We need the piece that carries drive from a steel axle into a plastic wheel. There are three in each mower, 4,500 a year.

From the axle's shoulder, which is 11.3 mm across, a hexagon of 9 mm across flats runs out for 21.5 mm. An M8 thread follows, with a washer 16 mm across and a lock nut. The wheel's hub is glass-filled nylon, 22 mm outside and 22 mm long, and is formed round your piece.

Peak torque is 9 N m, in both directions, thousands of times a day. The nut must stay tight for years although nylon creeps. Owners pull the wheel off now and then, and the joint is wet for most of the season.

Nylon under a nut creeps and lets it loosen, so the clamp force must run through metal only. The insert is 22 mm long, 0.5 mm longer than the hexagon, and the nut grips it against the axle's shoulder before anything else touches.

Brass turns and broaches quickly and does not rust on to the axle. The piece is turned from 16 mm bar, knurled, drilled and parted off. Then a hexagon of 9.05 mm is broached right through, which leaves 0.05 mm of play.

At 16 mm outside, 3 mm of nylon remains round it. The knurl covers 18 mm of length, so 9 N m shears the plastic at 9,000/(2π × 8² × 18) = 1.2 MPa. A groove 4 mm wide and 1 mm deep round the middle fills with nylon and stops the wheel sliding off along the axle. Under the groove, 1.8 mm of brass is left at the hexagon's corners.

CAD program (CadQuery, mm):

```python
"""Hub insert."""

import math

import cadquery as cq

HUB_L = 22
HUB_INSERT_D = 16
HUB_INSERT_GROOVE = (14, 4)
HEX_AF = 9
HEX_PLAY = 0.1


def hub_insert_body():
    """Knurled, with a groove round its middle that keys it along the axle."""
    groove_d, groove_w = HUB_INSERT_GROOVE
    low = (HUB_L - groove_w) / 2
    groove = (
        cq.Workplane("XY", origin=(0, 0, low))
        .circle(HUB_INSERT_D / 2 + 1)
        .circle(groove_d / 2)
        .extrude(groove_w)
    )
    return cq.Workplane("XY").circle(HUB_INSERT_D / 2).extrude(HUB_L).cut(groove)


hexagon = (
    cq.Workplane("XY")
    .polygon(6, (HEX_AF + HEX_PLAY / 2) / math.cos(math.pi / 6))
    .extrude(HUB_L)
)

result = hub_insert_body().cut(hexagon)
```
